Where a model servo's lead leaves the case, something must keep dust out and tugs off the soldered joints. The lead is a flat ribbon of three 1.5 mm wires, 4.5 x 1.5 mm. It passes through a notch 7.25 mm wide and 3.6 mm high in a 1.05 mm wall, centred on the notch's height; the cover below, a tray 2 mm deep inside with a 1.05 mm wall too, closes the notch with its rim when the case is screwed together. Inside, the circuit board's edge is 1.55 mm from the wall, and there is a 10.8 mm wide gap between the case's locating tongues. Outside, no more than 3 mm may stand out, so that the servo tilts easily into its panel. The lead gets bent sharply there by hand. Grease may be present. Quantity: 100,000 a year.

Nitrile rubber stands grease and can be squeezed, which does the sealing. The neck is 4.1 mm high for a 3.6 mm notch, so closing the case compresses it by 0.5 mm. The slot for the ribbon is 0.3 mm smaller than the ribbon each way and grips it. A hard tug could still draw the ribbon through, so a drop of cyanoacrylate bonds it into the slot.

Behind the wall is a flange 9.0 x 5.4 mm and 1.4 mm thick. It overlaps the notch by 0.9 mm and bears on the wall when the lead is tugged. It just fits between wall and board, so it can't be pushed in far either.

Outside, a tail 2.5 mm long narrows to 0.8 mm of rubber round the ribbon and spreads a sharp bend over its length. The mould parts through the ribbon's plane, and a flat side core forms the slot.

CAD program (CadQuery, mm):

```python
"""Grommet. The ribbon runs along y; y = 0 is the case's outer face, beyond which only the tail stands out."""

import cadquery as cq

BOTTOM_H = 3.2
FOOT_WALL = 1.05
SEAM_BREAK = 0.1
WIRE_D = 1.5
LEAD_H = 5
GROMMET_W, GROMMET_H = 7.2, 2 * (LEAD_H - BOTTOM_H)  # neck
FLANGE_OVER, FLANGE_T, TAIL_L, TAIL_WALL, GROMMET_R = 0.9, 1.4, 2.5, 0.8, 0.9  # the flange lies between wall and board
GROMMET_SQUEEZE, GROMMET_GRIP = 0.5, 0.3  # by the case, and on the ribbon
GROMMET_NECK_L = FOOT_WALL + 0.05

ribbon = 3 * WIRE_D
neck = cq.Workplane("XZ").rect(GROMMET_W, GROMMET_H + GROMMET_SQUEEZE).extrude(GROMMET_NECK_L)
flange = (
    cq.Workplane("XZ")
    .workplane(offset=GROMMET_NECK_L)
    .rect(GROMMET_W + 2 * FLANGE_OVER, GROMMET_H + 2 * FLANGE_OVER)
    .extrude(FLANGE_T)
    .edges("|Y")
    .fillet(GROMMET_R)
)

tail_root = cq.Sketch().rect(GROMMET_W - SEAM_BREAK, GROMMET_H).vertices().fillet(GROMMET_R).reset()
tail_end = (
    cq.Sketch()
    .rect(ribbon + 2 * TAIL_WALL, WIRE_D + 2 * TAIL_WALL)
    .vertices()
    .fillet(GROMMET_R)
    .reset()
)
tail = (
    cq.Workplane("XZ")
    .placeSketch(tail_root, tail_end.moved(cq.Location((0, 0, -TAIL_L))))
    .loft()
)

slot = (
    cq.Workplane("XZ")
    .slot2D(ribbon - GROMMET_GRIP, WIRE_D - GROMMET_GRIP)
    .extrude(FLANGE_T + TAIL_L, both=True)
)

result = neck.union(flange).union(tail).cut(slot)
```
